In a leg support, a cross tube is squeezed between two arms to hold its slope. At one end a friction lining steadies it. This part closes that end of the tube and carries the lining.

- Tube end: stainless steel 304, 22.2 mm outside, with a seat 17 mm across and 12.5 mm deep.
- The arm's face stands 3 mm beyond the tube's end; the lining, 25 mm across and 1.5 mm thick, takes half of that gap.
- An M8 tie rod passes through the middle.
- The lining is glued on, and the part must turn with the tube.
- Clamping force up to 2.2 kN; friction torque about 9 N m.
- It is wiped with disinfectant, and 300 are needed a year.

The part is round throughout, so it is turned from bar. Brass C360 cuts quickly and cleanly, and nickel plating protects it from the disinfectant.

A 25 mm flange backs the whole lining. It is 1.5 mm thick, which is what the 3 mm gap leaves. The clamping force spreads over the lining's 435 mm², so the pressure is only 2,200 / 435 = 5 MPa.

Behind the flange a spigot 12 mm long goes into the tube's seat and stops 0.5 mm short of its floor, so the flange always lands on the tube's end. The spigot is a press fit, which makes the disc turn with the tube without a pin. It measures 17.02 mm over the nickel, and more would soon be too tight: at 17.08 mm, 0.08 mm of interference would press on the seat with about 140 MPa and load the tube's 2.6 mm wall with over 500 MPa, while stainless 304 yields at about 205 MPa. With 0.02 mm the spigot presses with about 35 MPa, loads the wall with about 130 MPa and holds 18 N m at a friction of 0.1, twice the 9 N m of the lining. That is for a seat of exactly 17 mm; one reamed to H7 may be 0.018 mm wider and leave almost no grip, so the spigot also goes in with retaining compound. At only 5 MPa of shear over the spigot's 640 mm², the compound holds 27 N m by itself. Its end has a 0.5 mm lead-in.

The 8.2 mm bore clears the M8 rod and keeps the tube centred on it.

The part in build123d (millimetres):

```python
"""Friction disc."""

from build123d import *

PRESS = 0.01  # on the radius, over the nickel; retaining compound makes up for a wide seat
LEAD_IN = 0.5
DISC_D = 25
DISC_T = 1.5


def chamfered(profile):
    """The points (r, z) of a half section; a third number chamfers that corner."""
    points = []
    for before, corner, after in zip([profile[-1], *profile], profile, [*profile[1:], profile[0]]):
        here = Vector(*corner[:2])
        points += [here + (Vector(*p[:2]) - here).normalized() * corner[2] for p in (before, after)] if len(corner) > 2 else [here]
    return [(p.X, p.Y) for p in points]


def turned(profile):
    """A half section to revolve about z."""
    return Plane.XZ * Face(Wire.make_polygon(chamfered(profile)))


CROSS_SEAT = 17
DISC = [(4.1, -12), (CROSS_SEAT / 2 + PRESS, -12, LEAD_IN), (CROSS_SEAT / 2 + PRESS, 0), (DISC_D / 2, 0, 0.2), (DISC_D / 2, DISC_T, 0.2), (4.1, DISC_T, LEAD_IN)]

with BuildPart() as part:
    revolve(turned(DISC), Axis.Z)

result = part.part
```
